- One of four uprights of a stand-on flying platform, running from a ground skid to a hand bar. 240 a year.
- Datum: ground, z up; y is fore and aft. Sizes in mm.
- End fittings: sockets Ø35.2, seats at z 37.5 and 1475.5, bonded, each with a Ø4 cross pin along y at z 68.5 and 1444.5.
- Frame clamps bored 35.3, at z 290 to 370 and 496 to 576. A third clamp for a tie is centred at z 878.
- A Ø4 pin along x at z 290 lies in a groove under the lowest clamp, and sets height and turn.
- In two of the four, a 4.5 mm control lead comes down inside and leaves at z 440, toward one side in y, through a grommet for a 10 mm hole.
- Loads: 150 N along y at z 1494.5; 3 kN upward at the foot in a firm landing.
- Outdoor use.

The clamps and sockets call for a 35 mm outside diameter, so only wall and material are free. I use 6061-T6 tube with a 1.2 mm wall, sawn to 1438 mm, drilled in a jig and painted. The 51 mm at each end that sit in the sockets are masked, so that the glue holds on metal and not on paint. It weighs about 0.5 kg.

The worst section is at the top of the upper frame clamp. There 150 N × 918 mm over 1041 mm³ gives 132 MPa, about half of yield. Below the frame, the landing load gives only 3000/127 = 24 MPa.

The stop pin must not be the landing path. Alone it would press the walls with 3000/(2 × 4 × 1.2) = 312 MPa, so the pinched clamps have to hold and the pin only sets the place. Its hole is 4.0 mm for a press fit. The end pins get 4.2 mm, because they are pressed into the fittings. All four get the 10 mm lead hole, so they stay alike. It goes through one wall only, between the frame clamps, where bending is already falling.

CAD program (build123d, mm):

```python
"""Post, upright: z = 0 is its lower end, 37.5 mm above the ground."""

from build123d import *

ARM_Z = 433
PLATE_T = 3
CLAMP_H = 60
FLOOR_TOP = ARM_Z - CLAMP_H
FLOOR_UNDER = FLOOR_TOP - PLATE_T
POST_D = 35
POST_WALL = 1.2
POST_LEN = 1438
END_CAP_D = 37
TEE_SEAT = 19
TEE_PIN = 50
PIN_D = 4
SKID_Z = END_CAP_D / 2
POST_WAY_Z = 440
POST_WAY_D = 10
POST_CLAMP_H = 80
POST_STOP_Z = FLOOR_UNDER - POST_CLAMP_H
DOWN = (Align.CENTER, Align.CENTER, Align.MAX)


def bore(d, depth):
    Cylinder(d / 2, depth, align=DOWN, mode=Mode.SUBTRACT)


def tube(d, wall, length, plane=Plane.XY):
    with BuildPart() as part:
        with BuildSketch(plane):
            Circle(d / 2)
            Circle(d / 2 - wall, mode=Mode.SUBTRACT)
        extrude(amount=length)
    return part.part


POST_FOOT = SKID_Z + TEE_SEAT
POST_PINS = (TEE_PIN - TEE_SEAT, POST_LEN - TEE_PIN + TEE_SEAT)

with BuildPart() as part:
    add(tube(POST_D, POST_WALL, POST_LEN))
    with Locations(*[Plane.XZ.shift_origin((0, 0, z)) for z in POST_PINS]):
        Hole(PIN_D / 2 + 0.1)
    with Locations(Plane.XZ.shift_origin((0, 0, POST_WAY_Z - POST_FOOT))):
        bore(POST_WAY_D, POST_D)
    with Locations(Plane.YZ.shift_origin((0, 0, POST_STOP_Z - POST_FOOT))):
        Hole(PIN_D / 2)

result = part.part
```
